Two circuit boards have to be held in the chest of a small walking robot that often falls. Datum: the front faces of the two metal frame sides, midway between them, at the height of their lower threads. Sizes in mm.

- Frame: four M2.5 threads at x ±38.5, heights 0 and 66.5.
- Motion board: 60 x 34 x 1.6, holes 53 x 27 apart, centred at height 14.5.
- Computer: 65 x 30 x 1.6, holes 58 x 23 apart, centred at height 55.5; with its fan about 31 g.
- Both boards' backs stand 6 in front of the datum, held by 2.2 x 6.5 tapping screws.
- It must insulate the boards from the frame.
- One a robot, 800 a year.

The load is a few tens of grams, and the boards must not touch metal, so a moulded PC-ABS plate does the job of a metal one with eight insulating spacers.

The plate is 84 × 76.5 mm and 2 mm thick. It lies flat on the frame sides, with a 2.9 mm clearance hole at each of the four threads. Eight posts, 5.4 mm across at the boards, stand 4 mm high and bring the boards' backs to 6 mm. Each has a pilot hole of about 1.8 mm right through post and plate. The screw bites 4.9 mm of those 6 mm, so its tip stays inside the plate.

Behind each board the plate has a 42 × 20 mm window. The back is one flat face and all posts point forward, so a plain two-plate mould parts there without slides. The posts lean 1° to release. The plate's edge, windows and screw holes lean 0.6°, with the plastic narrowing toward the front: straight walls would drag along the steel, and the lean costs only 0.02 mm a side over the 2 mm.

The model, in FreeCAD:

```python
"""Electronics carrier. x points to the robot's left, -y to its front and z up; the brief's datum lies at (0, -18, 61.5)."""

import math

import FreeCAD as App
import Part
from FreeCAD import Vector

DRAFT = 0.6  # of the plate's edge and windows, and of all holes


def rise(angle, run=1.0):
    return run * math.tan(math.radians(angle))


X, Y, Z = Vector(1, 0, 0), Vector(0, 1, 0), Vector(0, 0, 1)


def patch(u0, u1, v0, v1, radius, height):
    """The wire of a rounded rectangle, parallel to XY at that height."""
    a0, a1, b0, b1 = u0 + radius, u1 - radius, v0 + radius, v1 - radius
    return Part.Wire([
        Part.makeLine(Vector(a0, v0, height), Vector(a1, v0, height)),
        Part.makeCircle(radius, Vector(a1, b0, height), Z, 270, 360),
        Part.makeLine(Vector(u1, b0, height), Vector(u1, b1, height)),
        Part.makeCircle(radius, Vector(a1, b1, height), Z, 0, 90),
        Part.makeLine(Vector(a1, v1, height), Vector(a0, v1, height)),
        Part.makeCircle(radius, Vector(a0, b1, height), Z, 90, 180),
        Part.makeLine(Vector(u0, b1, height), Vector(u0, b0, height)),
        Part.makeCircle(radius, Vector(a0, b0, height), Z, 180, 270),
    ])


def tapered(x0, x1, z0, z1, radius, a, b, angle=DRAFT):
    """A rounded block along y that has the given size at a, and widens by the angle toward b."""
    d = rise(angle, abs(b - a))
    near = patch(x0, x1, z0, z1, radius, -a)
    far = patch(x0 - d, x1 + d, z0 - d, z1 + d, radius + d, -b)
    return Part.makeLoft([near, far], True, True).rotated(Vector(0, 0, 0), X, 90)


SIDE_X, SIDE_Y = (36, 41), (-18, 30)
SIDE_MID = sum(SIDE_X) / 2
CARRIER_Z = (61.5, 128)
carrier_seats = [Vector(s * SIDE_MID, SIDE_Y[0], z) for s in (1, -1) for z in CARRIER_Z]
END_DRAFT = 1
POST_D = 5.4
PILOT_HOLE = 1.75
WIDE = {2: 2.4, 2.2: 2.7, 2.5: 2.9}  # clearance holes in plastics, ISO 273 medium


def peg(at, way, d, length, angle):
    """From at along way, and d across at its start; it widens by the angle toward its end."""
    return Part.makeCone(d / 2, d / 2 + rise(angle, length), length, at, way)


MOTION_BOARD = {"pitch": (53, 27), "at": Vector(0, -24, 76)}
COMPUTER = {"pitch": (58, 23), "at": Vector(0, -24, 117)}
CARRIER_T = 2


def board_places(board):
    px, pz = board["pitch"]
    return [board["at"] + Vector(sx * px / 2, 0, sz * pz / 2) for sx in (-1, 1) for sz in (-1, 1)]


front = SIDE_Y[0] - CARRIER_T
plate = tapered(-SIDE_X[1] - 1, SIDE_X[1] + 1, CARRIER_Z[0] - 4, CARRIER_Z[1] + 6, 4, SIDE_Y[0], front, -DRAFT)

cuts = []
for z in (MOTION_BOARD["at"].z, COMPUTER["at"].z):
    cuts.append(tapered(-21, 21, z - 10, z + 10, 4, SIDE_Y[0], front))

posts = []
for at in board_places(MOTION_BOARD) + board_places(COMPUTER):
    posts.append(peg(at, Y, POST_D, front - at.y, END_DRAFT))
    cuts.append(peg(at, Y, PILOT_HOLE + 0.05, SIDE_Y[0] - at.y, -DRAFT))

for at in carrier_seats:
    cuts.append(peg(at, Vector(0, -1, 0), WIDE[2.5], CARRIER_T, DRAFT))

carrier = plate.multiFuse(posts).removeSplitter().cut(cuts)

result = carrier
Part.show(result)
```
